A toy robot shuffles along on wheels that roll forward only. Four of these go into each robot, so 400,000 a year.

The wheel turns on a fixed 2 mm steel pin. Along the pin, from the middle of the foot:

- the foot's cheeks stand at -6.45 and 6.45 mm;
- a rubber tread, 10 mm outside and about 7.2 inside before stretching, lies from -4.4 to 3.6, and is pushed on from the negative end;
- a pawl's nose lies from 3.9 to 6.3. It falls by its own weight, from a pivot 6.5 behind and 5 above the pin, and can drop to 3.3 mm from the pin's axis.

Rolling back, the wheel must lock within 3 mm of travel. The drive can then push with 5 N at the tread, at worst all on one wheel. Rolling forward, the pawl has to lift easily. There is dust, and little grease.

The tread's circumference is 31.4 mm, so locking within 3 mm takes at least 11 teeth. I use 12, which lock within 2.6 mm.

Wheel and ratchet are one moulding in acetal, which runs on the steel pin without a bush. The bore is 2.15 mm.

The teeth rise from a radius of 3.3 to 4.2. One flank is radial and catches the pawl; the other is a long slope that lifts it when the wheel rolls forward. At 5 N on the tread, a tooth carries 5 x 5 / 3.75 = 6.7 N on about 1.7 mm², or 4 MPa.

The rim is 7.4 mm across and stretches the tread by 0.2 mm, so it grips. It tapers slightly toward the negative end, where the tread goes on, and the larger teeth stop the tread at the other.

Hubs reach to 6.3 mm on both sides and leave 0.15 to each cheek. The toothed face is set back by 0.5 mm, so the gate's mark can't rub.

The part in CadQuery (millimetres):

```python
"""Ratchet wheel. Along x. Its teeth let the pawl ride over them when it rolls forward."""

import math
import cadquery as cq

GATE_SINK = 0.5
PIN_BORE = 2.15
RIM_D = 7.4
TREAD_X = (-4.4, 3.6)
WHEEL_HALF = 6.3
RATCHET_TEETH = 12
RATCHET_R = (3.3, 4.2)
PAWL_ANGLE = 75


def polar(r, angle, centre=(0, 0)):
    return centre[0] + r * math.cos(math.radians(angle)), centre[1] + r * math.sin(math.radians(angle))


step, (root, tip) = 360 / RATCHET_TEETH, RATCHET_R
teeth = [
    polar(r, PAWL_ANGLE + 3 + step * k + a)
    for k in range(RATCHET_TEETH)
    for r, a in ((root, 0), (tip, 0), (tip, 4), (root, step - 5))
]
ratchet = (
    cq.Workplane("YZ")
    .workplane(offset=TREAD_X[1])
    .polyline(teeth)
    .close()
    .extrude(WHEEL_HALF - GATE_SINK - TREAD_X[1])
)
hub = cq.Workplane("YZ").circle((PIN_BORE + 1.5) / 2).extrude(WHEEL_HALF)

rim_end = RIM_D / 2 - 0.09
tread = (
    cq.Workplane("XY")
    .polyline([
        (TREAD_X[1], 0),
        (TREAD_X[1], RIM_D / 2),
        (TREAD_X[0], rim_end),
        (TREAD_X[0], 2.2),
        (-WHEEL_HALF, 2.15),
        (-WHEEL_HALF, 0),
    ])
    .close()
    .revolve(360, (0, 0, 0), (1, 0, 0))
    .edges("%CIRCLE")
    .filter(lambda e: abs(e.radius() - rim_end) < 0.01)
    .fillet(0.4)
)
bore = cq.Workplane("YZ").circle(PIN_BORE / 2).extrude(WHEEL_HALF, both=True)

result = tread.union(ratchet).union(hub).cut(bore)
```
